This bracket holds the demoulding drive on a robot's carriage. Datum: the carriage's side face, x = 0, and its zero point for y (along travel) and z.

- Gearbox, standing on z = 113.5, axis x = -70.5, y = 45: 52 mm pilot, M5 holes on 72 x 54. It must shift slightly to set tooth play. Its pinion reaches down to a rack whose top is at z = 94.5.
- Energy chain's end, underneath at z = 98.5: M4 near x = -134 and -167, y = -22. Its four lines rise at x = -170 to -131, y = 43.
- On top: chain post, M5 at x = -115, y = -80 and -68; junction box, M5 at x = -141, y = -43 and -12.
- A 4 mm lead rises at x = -7, y = -17.
- At the bracket's height, another drive comes to y = -90.

Peak tooth force 990 N along y, at x = -52.5, z = 87. The 20° teeth also push the pinion off the rack, away from the carriage, with 360 N. 400 a year.

Gearbox and chain end fix the two faces at z = 113.5 and 98.5, so the shelf is a plate 15 mm thick, 4 mm above the rack. It is milled from aluminium, 184 x 174 mm, and ends 2 mm short of the other drive.

One edge, 174 mm long, stands against the carriage. The tooth force pushes along it, into a dowel. Acting 52.5 mm out, it also tries to lever the edge off with 990 × 0.0525 = 52 N m, which costs each of four M6 screws under 0.3 kN. The 360 N that part pinion and rack pull the edge off too, 26.5 mm below its top, where the screws sit only 7.5 mm below it: 360 × 26.5 / 7.5 / 4 = 320 N more a screw. Together that is some 0.6 kN, far less than the 9 kN or so with which a tightened M6 clamps. A diamond pin, 82 mm from the dowel, keeps the shelf level and forgives small errors in the pins' distance.

The gearbox's seat is 52.5 mm wide for a 52 mm pilot. That half millimetre lets the fitter push the pinion toward the rack before tightening.

A 55 x 70 mm window lets the four lines rise straight out of the chain. It leaves a 7 mm rim at the outer edge. A 6.5 mm hole passes the single lead.

CAD program (build123d, mm):

```python
"""Shelf."""

import functools
import math
from dataclasses import dataclass, replace
from build123d import *

X, Y, Z = Vector(1, 0, 0), Vector(0, 1, 0), Vector(0, 0, 1)
CUT = Mode.SUBTRACT
UP = (Align.CENTER, Align.CENTER, Align.MIN)
LEAD_IN = 0.5
DOWEL_PRESS = 0.02
PITCH = {3: 0.5, 4: 0.7, 5: 0.8, 6: 1, 8: 1.25, 10: 1.5, 12: 1.75, 14: 2, 20: 2.5}
CLEARANCE = {3: 3.4, 4: 4.5, 5: 5.5, 6: 6.6, 8: 9, 12: 13.5}
COUNTERBORE = {3: 6.5, 4: 8, 5: 9.5, 6: 11, 8: 14}
CAP = "ISO4762"
SUNK = "ISO10642"
DOWEL = "ISO2338"
DIAMOND_RECESS = (2, 1.2)


@dataclass
class Bolts:
    """A set of like screws or dowels. spots lie on the face of the tapped piece; the heads look along way, grip above it."""

    frame: Location
    d: int
    length: int
    grip: float
    way: Vector
    spots: list
    kind: str = CAP

    def seats(self, frame=Location(), lift=0.0):
        return [frame.inverse() * self.frame * Plane(Vector(spot) + self.way * lift, z_dir=self.way).location for spot in self.spots]

    @property
    def first(self):
        return replace(self, spots=self.spots[:1])


SEAT_H = 4  # the traverse rails' milled seats, over the beam's top
BEAM = Pos(0, 100, 429)  # middle of the traverse beam's top, which a riser holds over the moulding machine
SADDLE = BEAM * Pos(0, 0, SEAT_H)
BOOM = SADDLE * Pos(-108, -1030, 132.5)  # nose of the demoulding beam, on its rail face
SLIDE = BOOM * Pos(30, 440, 0)  # X carriage, on the face of its blocks
BLOCK_H = 30


@dataclass
class Servo:
    """A servo motor and the planetary gearbox that takes it; flanges, pilots and shaft diameters are the usual catalogue sizes."""

    flange: int
    pilot: int
    circle: int
    screw: int
    shaft: int
    shaft_l: int
    torque: float
    gear_d: int
    gear_l: int
    gear_pilot: int
    collar: int
    out_d: int
    out_l: int
    key: int
    adapter: int = 30
    flange_t: int = 10
    cap: int = 19

    @property
    def hub_way(self):
        return -X if self.flange > 60 else Y

    @property
    def hub_screw(self):
        """Where the screw of the gearbox's clamp hub crosses the slit."""
        return self.hub_way.cross(Z) * (self.shaft / 2 + 4.5) + Z * (self.adapter / 2 - self.gear_l)

    @property
    def corners(self):
        reach = self.circle / math.sqrt(8)
        return [(x, y) for x in (-reach, reach) for y in (-reach, reach)]


SMALL = Servo(60, 50, 70, 5, 14, 30, 1.27, 70, 100, 52, 8, 16, 34, 5)  # 400 W
SMALL_FLANGE, SMALL_FLANGE_HOLES = (84, 70, 8), [(x, y) for x in (-36, 36) for y in (-27, 27)]
RACK_MODULE = 1.5
RACK_X = -22.5
PINION_TEETH = 24
PINION_R = RACK_MODULE * PINION_TEETH / 2
SHELF_X, SHELF_Y, SHELF_Z = (-184, 0), (-88, 86), (98.5, 113.5)
SHELF_WINDOW, SHELF_HOLE = ((-177, -122), (2, 72)), (-7, -17)  # cable ways
X_MOTOR = (RACK_X - PINION_R - BLOCK_H, 45)
MESH_PLAY = 0.5  # the X gearbox shifts so far in the shelf to set the backlash
JUNCTION_X = -162
JUNCTION_PLATE_T = 4
BRACKET_T = 2.5


@dataclass
class Chain:
    """An energy chain. In its frame it leaves the fixed end along x, bends up about y and comes back to the moving end."""

    name: str
    frame: Location
    pitch: float
    height: int
    width: int
    radius: float
    links: int
    bend: float
    foot: float = 1.5

    def pins(self, bend):
        def path(s):
            turn = min(max((s - bend) / self.radius, 0), math.pi)
            back = max(s - bend - math.pi * self.radius, 0)
            return min(s, bend) + self.radius * math.sin(turn) - back, self.radius * (1 - math.cos(turn))

        s, points = 0, [(0, 0)]
        for _ in range(self.links):
            step = self.pitch
            for _ in range(4):
                step += self.pitch - math.dist(points[-1], path(s + step))
            s += step
            points.append(path(s))
        return points

    def headings(self, travel=0.0):
        """Each link's angle once the moving end has gone so far toward the bend."""
        bend, goal = self.bend + travel / 2, self.pins(self.bend)[-1][0] + travel
        for _ in range(4):
            bend += (goal - self.pins(bend)[-1][0]) / 2
        points = self.pins(bend)
        return [math.degrees(math.atan2(abs(b[1] - a[1]), b[0] - a[0])) for a, b in zip(points, points[1:])]

    @functools.cached_property
    def places(self):
        return [self.frame * Pos(x, 0, z) * Rot(0, -angle, 0) for (x, z), angle in zip(self.pins(self.bend), self.headings())]

    @property
    def swing(self):
        return 2 * math.degrees(math.asin(self.pitch / 2 / self.radius))

    @property
    def foot_holes(self):
        return [(self.pitch / 2, y, -self.height / 2 - self.foot) for y in (-self.width / 4, self.width / 4)]

    def bolts(self, end, length, sheet=0.0):
        """Through an end link's foot, and through a sheet under it."""
        return Bolts(self.places[end], 4, length, 5 + sheet, Z, [(x, y, z - sheet) for x, y, z in self.foot_holes])


X_CHAIN = Chain("X chain", BOOM * Plane((-121, 388, -63.5), x_dir=-Y, z_dir=Z).location, 46, 35, 66, 71.5, 17, 254)
GUIDE_X = -106.5
POST_X = (GUIDE_X - BRACKET_T - 12, GUIDE_X - BRACKET_T)
POST_LEG = (-85, -63)
X_GEARBOX = SLIDE * Plane((*X_MOTOR, SHELF_Z[1]), x_dir=-X, z_dir=-Z).location


def spots_of(places, points):
    return [tuple((place * Pos(*point)).position) for place in places for point in points]


def way_of(place, way):
    return (place * Pos(way)).position - place.position


def bolts_on(places, d, length, grip, way, points, kind=CAP):
    return Bolts(Location(), d, length, grip, way_of(places[0], way), spots_of(places, points), kind)


X_GEARBOX_BOLTS = bolts_on([X_GEARBOX], 5, 20, SMALL_FLANGE[2], -Z, [(x, y, 0) for x, y in SMALL_FLANGE_HOLES])
SHELF_BOLTS = Bolts(SLIDE, 6, 25, 13, X, [(0, y, sum(SHELF_Z) / 2) for y in (-44, -8, 38, 74)])
SHELF_DOWELS = Bolts(SLIDE, 6, 20, 10, X, [(0, y, sum(SHELF_Z) / 2) for y in (-26, 56)], DOWEL)
POST_BOLTS = Bolts(SLIDE, 5, 20, 9.5, -Z, [(sum(POST_X) / 2, sum(POST_LEG) / 2 + y, SHELF_Z[1]) for y in (-6, 6)])
JUNCTION_BOLTS = Bolts(SLIDE, 5, 16, JUNCTION_PLATE_T, Z, [(JUNCTION_X + 21, y, SHELF_Z[1]) for y in (-43, -12)])
X_FOOT_BOLTS = [X_CHAIN.bolts(0, 10), X_CHAIN.bolts(-1, 16)]


def rounds(d, length, starts, way=Z, mode=Mode.ADD):
    """Cylinders that run from each start along way."""
    with Locations(*[Plane(start, z_dir=way).location for start in starts]):
        Cylinder(d / 2, length, align=UP, mode=mode)


def outline(corners, plane=Plane.XY, voids=()):
    """A sketch through the corners (u, v) or (u, v, radius), less the voids."""
    with BuildSketch(plane) as sketch:
        for loop, mode in ((corners, Mode.ADD), *((void, CUT) for void in voids)):
            face = Face(Wire.make_polygon([corner[:2] for corner in loop]))
            for radius in sorted({corner[2] for corner in loop if len(corner) > 2}):
                rounded = [Vector(corner[:2]) for corner in loop if corner[2:] == (radius,)]
                face = face.fillet_2d(radius, [v for v in face.vertices() if any((Vector(v) - c).length < 1e-6 for c in rounded)])
            add(face, mode=mode)
    return sketch.sketch


def frame_of(u, v, radius=None):
    return [(a, b, radius) if radius else (a, b) for a, b in ((u[0], v[0]), (u[1], v[0]), (u[1], v[1]), (u[0], v[1]))]


def prism(corners, axis, span, mode=Mode.ADD, voids=()):
    """An outline extruded over span: along X it is drawn in (y, z), along Y in (x, z), along Z in (x, y)."""
    plane = Plane.YZ.offset(span[0]) if axis is X else Plane.XZ.offset(-span[0]) if axis is Y else Plane.XY.offset(span[0])
    extrude(outline(corners, plane, voids), span[1] - span[0], dir=axis, mode=mode)


def clearance(bolts, frame, sunk=0.0):
    """Through holes for the screws, with counterbores so deep."""
    with Locations(*bolts.seats(frame)):
        Cylinder(CLEARANCE[bolts.d] / 2, bolts.grip, align=UP, mode=CUT)
    if sunk:
        with Locations(*bolts.seats(frame, bolts.grip)):
            Cylinder(COUNTERBORE[bolts.d] / 2, sunk, align=UP, mode=CUT)
    if bolts.kind == SUNK:
        head = 1.12 * bolts.d
        with Locations(*bolts.seats(frame, bolts.grip - head + 1)):
            Cone(1, head, head - 1, align=UP, mode=CUT)


def tapped(bolts, frame, through=None):
    """Threads for the screws: through a wall so thick, or blind, with the core hole three pitches deeper."""
    depth = through or math.ceil(bolts.length - bolts.grip + 2 * PITCH[bolts.d])
    with Locations(*bolts.seats(frame, -depth)):
        Cylinder(bolts.d / 2, depth, align=UP, mode=CUT)
    if not through:
        deeper = 3 * PITCH[bolts.d]
        with Locations(*bolts.seats(frame, -depth - deeper)):
            Cylinder(core_of(bolts.d) / 2, deeper, align=UP, mode=CUT)


def core_of(d):
    return math.ceil((d - PITCH[d]) * 10 - 1e-6) / 10 if d < 12 else 10.2


def reamed(dowels, frame, span, press=0.0):
    with Locations(*dowels.seats(frame, span[0])):
        Cylinder((dowels.d - press) / 2, span[1] - span[0], align=UP, mode=CUT)


def reamed_blind(dowels, frame, depth, press=0.0):
    """Holes that end in the drill's point; depth is measured along the dowels' way."""
    reamed(dowels, frame, sorted((0, depth)), press)
    with Locations(*[place * Rot(180 * (depth < 0), 0, 0) for place in dowels.seats(frame, depth)]):
        Cone(dowels.d / 2 - 0.1, 0, 0.3 * (dowels.d - 0.2), align=UP, mode=CUT)


def collar_recess(dowels, frame):
    """Round the second of two holes, for the diamond pin's collar."""
    wider, depth = DIAMOND_RECESS
    with Locations(dowels.seats(frame, -depth)[1]):
        Cylinder((dowels.d + wider) / 2, depth, align=UP, mode=CUT)


def seat(d, depth, place):
    """A fitting bore with a lead-in, sunk against the z of place."""
    with Locations(place * Rot(180, 0, 0)):
        Cylinder(d / 2, depth, align=UP, mode=CUT)
        Cone(d / 2 + LEAD_IN, d / 2, LEAD_IN, align=UP, mode=CUT)


(left, right), (front, rear), thick = SHELF_X, SHELF_Y, SHELF_Z[1] - SHELF_Z[0]
with BuildPart() as part:
    prism([(right, front), (right, rear), (left, rear, 8), (left, front, 16)], Z, SHELF_Z, voids=[frame_of(*SHELF_WINDOW, 10)])
    seat(SMALL.gear_pilot + MESH_PLAY, thick, Pos(*X_MOTOR, SHELF_Z[1]))
    for bolts in (X_GEARBOX_BOLTS, JUNCTION_BOLTS, X_FOOT_BOLTS[1]):
        tapped(bolts, SLIDE, thick)
    clearance(POST_BOLTS, SLIDE, thick - POST_BOLTS.grip)
    rounds(6.5, thick, [(*SHELF_HOLE, SHELF_Z[0])], Z, CUT)
    tapped(SHELF_BOLTS, SLIDE)
    reamed_blind(SHELF_DOWELS, SLIDE, -12, DOWEL_PRESS)
    collar_recess(SHELF_DOWELS, SLIDE)

result = part.part
```
